- In an optical comparator, a lamp lights the part's face by way of a splitter plate at 45°. Some of its light goes straight through the plate. This part must swallow it.
- Light that it sends back meets the rear of the splitter, which can turn part of it toward the screen, where it greys the picture.
- Port: in a flat housing face 90 high, a Ø48 bore with four M3 threads round it on Ø61. The beam comes along the port's axis and is up to Ø44 wide.
- No room light may get in at the joint.
- Room: a frame plate stands 80 from the housing's face.
- Closed cabinet, warmed by the lamp. 200 a year.

A flat black cover would return its one reflection straight to the splitter. A deep cone makes the light strike black walls at least twice first.

The cone narrows from Ø44 to Ø12 over 50 mm, so its wall leans atan(16/50) = 17.7° to the axis. A ray along the axis turns by twice that at each strike, and would need about 180 / 35.4 = 5 strikes to come out of a cone with a full point. This one ends at Ø12 in a short drilled hole, whose 140° point sends some light back sooner. Light within Ø12 strikes that point and then the cone; light between about Ø17 and Ø29 strikes the cone and then the point. Together they are (12² + 29² - 17²) / 44² = 36% of the opening, and come out after only 2 strikes. If the black returns a tenth at each strike, 0.1² = 1% of this light gets back, against 10% from a flat cover.

It is turned from 6061-T6 bar and anodised black, inside as well. The aluminium leads the absorbed heat into its flange and the housing.

A pilot 3 mm long centres it in the Ø48 bore and covers the joint against light. The Ø69 flange takes four M3 screws. The body is Ø54 and stands 56 mm out, 24 mm short of the frame plate.

CAD program (CadQuery, mm):

```python
"""Light trap."""

from math import radians, tan
import cadquery as cq

CLEAR = {3: 3.4, 4: 4.5, 5: 5.5, 6: 6.6, 8: 9, 10: 11}
RELIEF = 2
PORT_D = 44
TRAP_LENGTH, TRAP_THROAT = 56, (12, 47)  # the light trap's cone ends so wide, so far from its flange
SMALL_LENS_D = 48
PORT_TUBE_D = 54
PORT_FLANGE_D = 69
PORT_SCREWS = {"radius": 30.5, "startAngle": 45, "angle": 360, "count": 4}

(throat, end), pilot, flange, tube = TRAP_THROAT, SMALL_LENS_D / 2 - 0.03, PORT_FLANGE_D / 2, PORT_TUBE_D / 2

part = (
    cq.Workplane("XZ")
    .moveTo(PORT_D / 2, -3)
    .lineTo(pilot - 0.5, -3)
    .lineTo(pilot, -2.5)
    .lineTo(pilot, 0)
    .lineTo(flange, 0)
    .lineTo(flange, 5 - 0.5)
    .tangentArcPoint((flange - 0.5, 5), relative=False)
    .lineTo(tube, 5)
    .lineTo(tube, TRAP_LENGTH - 0.5)
    .tangentArcPoint((tube - 0.5, TRAP_LENGTH), relative=False)
    .lineTo(0, TRAP_LENGTH)
    .lineTo(0, end + RELIEF + throat / 2 * tan(radians(20)))
    .lineTo(throat / 2, end + RELIEF)
    .lineTo(throat / 2, end)
    .close()
    .revolve(360, (0, 0), (0, 1))
)

screws = cq.Workplane("XY").polarArray(**PORT_SCREWS).circle(CLEAR[3] / 2).extrude(5)

result = part.cut(screws)
```
